This is the sliding spindle of a tailstock; it carries the centre that supports the work. Measure from its rear face.

It slides 25 mm in an iron bore, 25 H5 and 126 mm long. Fully forward, its rear face is level with the bore's rear end. Fully back, its front must lie about 2 mm inside the bore.

In front it takes a Morse 1 shank: 12.065 mm at the mouth, tapering 0.0499 per mm, reaching 53.8 mm deep. A broken shank must be removable from behind. At the rear a plate locates with a 17.97 mm spigot, 3 mm long, and an M8 screw reaching 18.5 mm in.

A fixed 7 mm dog enters from the left to 9.5 mm from the axis. It stands at 34 mm when the quill is forward and at 59 mm when back, and must stop it there against 3.1 kN. The point, 34 mm ahead of the quill, takes 1,000 N across. Clamping plugs grip the underside.

Sliding, clamping and a taper that is used again and again all call for a hard surface. I turn the quill from 42CrMo4, harden it, and grind the outside to 24.99 h5 and the socket to Morse 1. Play in the bore is 0.010 to 0.028 mm.

The length is 149 mm: 124 mm at full withdrawal plus the 25 mm stroke. Fully out, 1,000 N at the point bends it by 57 N m at the bore's edge, about 38 N/mm2.

The groove for the dog is 7.2 mm wide and leaves 0.5 mm under its tip. Its front end stops the withdrawal. Its rear end leaves 1.1 mm spare, so it never stops the forward travel.

The rear has an 18 mm recess, 3.5 mm deep, and an M8 thread to 22 mm. A hole runs on through to the socket, so with the rear screw out a rod can drive out a broken shank.

The part in OpenSCAD (millimetres):

```openscad
// Quill.

$fn = 96;

BORE = 25;
QUILL_D = BORE - 0.01;
QUILL_L = 149;
STROKE = 25;
MT_D = 12.065;
MT_TAPER = 0.0499;
SOCKET_L = 55;
KNOCK_D = 9;  // the quill is hollow, so that a broken shank can be knocked out
KNOCK_L = 86;
GUIDE_Y = 34;
DOG_D = 7;
GROOVE_W = 7.2;
GROOVE_DEPTH = 3.5;
LINK_SCREW = 8;
LINK_TAP_L = 22;
SPIGOT_D = 18;
SPIGOT_L = 3;
TAP_DRILL = 6.8;
EDGE = 0.5;
GROOVE_ENDS = [GUIDE_Y - 1, GUIDE_Y + STROKE - (GROOVE_W - DOG_D) / 2];
EPS = 0.01;

// Diameter of the taper at z from the socket's mouth.
function morse(z) = MT_D + MT_TAPER * z;

// Round piece along z, from [diameter, z] corners.
module turned(steps) {
    rotate_extrude()
        polygon(concat(
            [[0, steps[0][1]]],
            [for (s = steps) [s[0] / 2, s[1]]],
            [[0, steps[len(steps) - 1][1]]]
        ));
}

module blank() {
    turned([
        [QUILL_D - EDGE, 0],
        [QUILL_D, EDGE / 2],
        [QUILL_D, QUILL_L - 2 * EDGE],
        [QUILL_D - 4 * EDGE, QUILL_L]
    ]);
}

// Spigot recess with a rounded corner, link screw thread and through bore.
module link_bore() {
    turned(concat(
        [[SPIGOT_D + EDGE + 2 * EPS, -EPS], [SPIGOT_D, EDGE / 2]],
        [for (a = [0 : 7.5 : 90])
            [SPIGOT_D - 2 * EDGE * (1 - cos(a)), SPIGOT_L + EDGE * sin(a)]],
        [
            [LINK_SCREW, SPIGOT_L + EDGE],
            [LINK_SCREW, LINK_TAP_L],
            [TAP_DRILL, LINK_TAP_L],
            [TAP_DRILL, QUILL_L]
        ]
    ));
}

module socket() {
    translate([0, 0, QUILL_L - KNOCK_L])
        cylinder(h = KNOCK_L, d = KNOCK_D);
    translate([0, 0, QUILL_L - SOCKET_L])
        cylinder(h = SOCKET_L + EPS, d1 = morse(-SOCKET_L), d2 = morse(EPS));
}

// Round cutter standing on z = 0, with its lower edge rounded.
module groove_end() {
    rotate_extrude()
        hull() {
            square([GROOVE_W / 2 - EDGE, GROOVE_DEPTH + EPS]);
            translate([GROOVE_W / 2 - EDGE, EDGE])
                circle(EDGE);
            translate([0, EDGE])
                square([GROOVE_W / 2, GROOVE_DEPTH + EPS - EDGE]);
        }
}

// guide groove; its front end stops the withdrawal
module guide_groove() {
    hull()
        for (z = GROOVE_ENDS)
            translate([GROOVE_DEPTH - BORE / 2, 0, z])
                rotate([0, -90, 0])
                    groove_end();
}

difference() {
    blank();
    link_bore();
    socket();
    guide_groove();
}
```
